The base axis of a welding arm is hollow. Motor and encoder leads pass up through it and twist by ±165°, while greased gears run round them. This part keeps leads and grease apart. Heights are from the underside of the reducer's carrier, upward.

- Carrier: bore Ø42.1 from 2 to 50 mm. Its mouth is a recess Ø44.4 × 2 with an O-ring 41.5 × 1.5. Four M4 threads, 10 deep, on a Ø54 circle in the underside.
- Gear parts with a Ø43 bore turn round the part from 50 to 97 mm, at up to 1,130 rpm.
- Turret: bore Ø42.2 from 98.5 to 110 mm, with a lead-in below. It turns with the carrier. No grease may pass here.
- The part goes in from below.
- Free way for the leads: at least Ø30.
- 400 a year.

The job is a long thin tube, sealed at both ends, with leads rubbing inside. Acetal is slippery and resists grease, and the part turns from rod in one piece.

The tube is Ø42, which enters both bores and stays 0.5 mm clear of the running gears. A Ø36 bore leaves a 3 mm wall and more room than the leads need.

At the foot, a Ø64 × 4 flange takes four M4 screws on the Ø54 circle and closes the O-ring's recess. At the top, a groove 2.4 wide lies at 105 mm, inside the turret's bore. Its floor is Ø39.7, so a 1.5 mm cord is pressed to 1.25 mm, and 1.85 mm of wall remains beneath it. The tube ends at 110 mm, level with the top of the bore.

The part in CadQuery (millimetres):

```python
"""J1 cable sleeve."""

import cadquery as cq

CLEAR = {4: 4.5}  # ISO 273, medium
BOLT_CIRCLE, BOLT_COUNT, BOLT_M = 54, 4, 4
SLEEVE_SEAL_Z, SLEEVE_L, SLEEVE_BORE = 105, 110, 36
SLEEVE_D = 42
FLANGE_D, FLANGE_T = 64, 4
GROOVE_D, GROOVE_W = 39.7, 2.4
EDGE = 0.3

flange = (
    cq.Workplane("XY", origin=(0, 0, -FLANGE_T))
    .circle(FLANGE_D / 2)
    .extrude(FLANGE_T)
    .faces(">Z")
    .edges()
    .chamfer(EDGE)
)

sleeve = (
    flange.union(cq.Workplane("XY").circle(SLEEVE_D / 2).extrude(SLEEVE_L))
    .faces(">Z")
    .workplane(origin=(0, 0, 0))
    .hole(SLEEVE_BORE)
    .faces("<Z or >Z")
    .edges()
    .chamfer(EDGE)
)

# seal groove, with its lips chamfered
groove = (
    cq.Workplane("XY", origin=(0, 0, SLEEVE_SEAL_Z - GROOVE_W / 2))
    .circle(SLEEVE_D / 2 + 1)
    .circle(GROOVE_D / 2)
    .extrude(GROOVE_W)
)
sleeve = (
    sleeve.cut(groove)
    .edges("%CIRCLE")
    .filter(
        lambda e: abs(e.radius() - SLEEVE_D / 2) < 0.01
        and abs(e.Center().z - SLEEVE_SEAL_Z) < GROOVE_W
    )
    .chamfer(EDGE)
)

# screw holes
result = (
    sleeve.faces("<Z")
    .workplane(origin=(0, 0, 0))
    .polarArray(BOLT_CIRCLE / 2, 0, 360, BOLT_COUNT)
    .hole(CLEAR[BOLT_M], FLANGE_T)
)
```
